The pump of a microplate dispenser is shifted across the plate's rows by a small slide. A stepper motor under the slide drives it through an eccentric that turns in a slot.

- The slide must move 9 mm in all and must not be able to overrun.
- Motor shaft: 5 mm in diameter, ending 24 mm above the motor's face. From 9 mm up it has a flat, 2 mm from the axis.
- A fixed base plate covers the first 4 mm above the motor's face.
- The slot is in anodised aluminium, 22.08 mm wide and 32.08 mm long, square to the travel. It lies between 17 and 25 mm above the motor's face.
- The slide needs about 5 N to move. The motor can give 0.26 N m.
- Play in the slot shifts the tips over the wells, so it must stay small.
- Yearly need: 1,000.

A travel of 9 mm needs a throw of half that, so the 5 mm bore sits 4.5 mm off the centre of a round disc. After half a turn the slide comes back by itself, whatever the motor does.

I turn the disc from brass, which slides well on anodised aluminium and cuts cleanly. At 22 mm it has 0.08 mm of play in the slot. The bore leaves 4 mm of wall on its thin side. At mid-travel, full torque pushes with 0.26 / 0.0045 = 58 N. If the slide jams at an end, only friction, 6.5 mm from the shaft's axis, holds the motor back: at a coefficient of 0.2 the push is 0.26 / (0.2 x 0.0065) = 200 N. Even that is little for brass over the slot's 8 mm depth.

The disc is 18 mm high. It starts 3 mm above the base plate and ends level with the top of the slot. The M3 set screw sits 6 mm up, below the slot, so its hole never runs along the sliding face. It comes in through the thick side, where it has 13 mm of brass to thread into, and meets the shaft's flat. Chamfers of 0.5 mm ease the disc into the slot.

The part in build123d (millimetres):

```python
"""Eccentric. z = 0 is its underside, 7 mm above the motor's face; the origin is on the disc's axis, and the shaft's axis is at x = 4.5."""

from build123d import *

UP = (0, 0, 1)
DOWN = (0, 0, -1)
FRONT = (1, 0, 0)
BACK = (-1, 0, 0)
CUT = Mode.SUBTRACT
THROW = 4.5
ECCENTRIC_D = 22


def at(way, points):
    """Places whose z axis points that way."""
    return [Plane(p, x_dir=UP if way[2] == 0 else FRONT, z_dir=way).location for p in points]


def rod(d, z, d_end=None, mode=Mode.ADD):
    """A cylinder or cone from z[0] to z[1] at the open locations."""
    with Locations(at(UP if z[1] > z[0] else DOWN, [(0, 0, z[0])])):
        if d_end:
            Cone(d / 2, d_end / 2, abs(z[1] - z[0]), align=(Align.CENTER, Align.CENTER, Align.MIN), mode=mode)
        else:
            Cylinder(d / 2, abs(z[1] - z[0]), align=(Align.CENTER, Align.CENTER, Align.MIN), mode=mode)


def holes(places, d, depth):
    with Locations(places):
        rod(d, (0, -depth), mode=CUT)


ECCENTRIC_H = 18
GRUB_Z = 6

with BuildPart() as eccentric:
    rod(ECCENTRIC_D, (0, ECCENTRIC_H))
    chamfer(eccentric.edges().filter_by(GeomType.CIRCLE), 0.5)
    holes([(THROW, 0, ECCENTRIC_H)], 5.03, ECCENTRIC_H)
    holes(at(BACK, [(-ECCENTRIC_D / 2, 0, GRUB_Z)]), 3, ECCENTRIC_D / 2 + THROW)

result = eccentric.part
```
